Inside a robot's nodding head, two cross bars brace the sheet cheeks of its frame and also end the nod, 2 degrees beyond its 15 degrees each way. With the nod axis as datum, the cheeks' inner faces are 142 mm apart and take an M4 screw at each end of a bar, 79 mm above the axis and 52 mm ahead of or behind it. The bar strikes the edge of a fixed steel leg, 44 mm wide and centred on the axis, which stands 33 mm from the head's middle and is straight up to 92 mm. Somebody leaning on the head presses bar and leg together with 200 N; 300 bars go into a year's robots.

The stop angle sets the diameter. The bar's centre is 95 mm from the axis, 33.5 degrees off upright. After a nod of 17 degrees it stands 27 mm from the middle plane, and the leg's edge is at 22, so the bar needs a radius of 5 mm. It then touches 91 mm up, still on the straight part of the edge.

It is cut from 10 mm round aluminium bar, faced to 142 mm, which spaces the cheeks, and chamfered 0.5 mm. Each end is tapped M4, 9 mm deep, so plain screws through the cheeks hold it.

The blow lands 38 mm from one end. There 200 N give 200 x 38 x 104 / 142 = 5,570 N mm, and the solid 10 mm section sees 57 MPa, far below the alloy's yield. The threads end well before that point.

The model, in FreeCAD:

```python
"""Tie bar. Braces the head frame's cheeks, and stops the nod against the edge of the fixed steel leg.

Drawn on end: z runs along the bar, from the middle of the end face on one cheek (z = 0) to the other cheek. The nod axis is not in this model.
"""

import FreeCAD as App
import Part
from FreeCAD import Vector

TIE_D = 10
TIE_TAP = 9
CHEEK_X = 71
PITCHES = {2: 0.4, 3: 0.5, 4: 0.7, 5: 0.8, 6: 1, 8: 1.25}
Z = Vector(0, 0, 1)


def drilled(shape, d, depth, way, points):
    return shape.cut([Part.makeCylinder(d / 2, depth, Vector(*p), way) for p in points])


def tapped(shape, d, depth, way, points):
    """Blind threads, drilled three pitches deeper."""
    shape = drilled(shape, d, depth, way, points)
    return drilled(shape, d - PITCHES[d], depth + 3 * PITCHES[d], way, points)


d = TIE_D
length = 2 * CHEEK_X
screw = 4
deep = TIE_TAP

bar = Part.makeCylinder(d / 2, length)
bar = bar.makeChamfer(0.5, [e for e in bar.Edges if isinstance(e.Curve, Part.Circle)])
bar = tapped(bar, screw, deep, Z, [(0, 0, 0)])
bar = tapped(bar, screw, deep, -Z, [(0, 0, length)])

result = bar
Part.show(result)
```
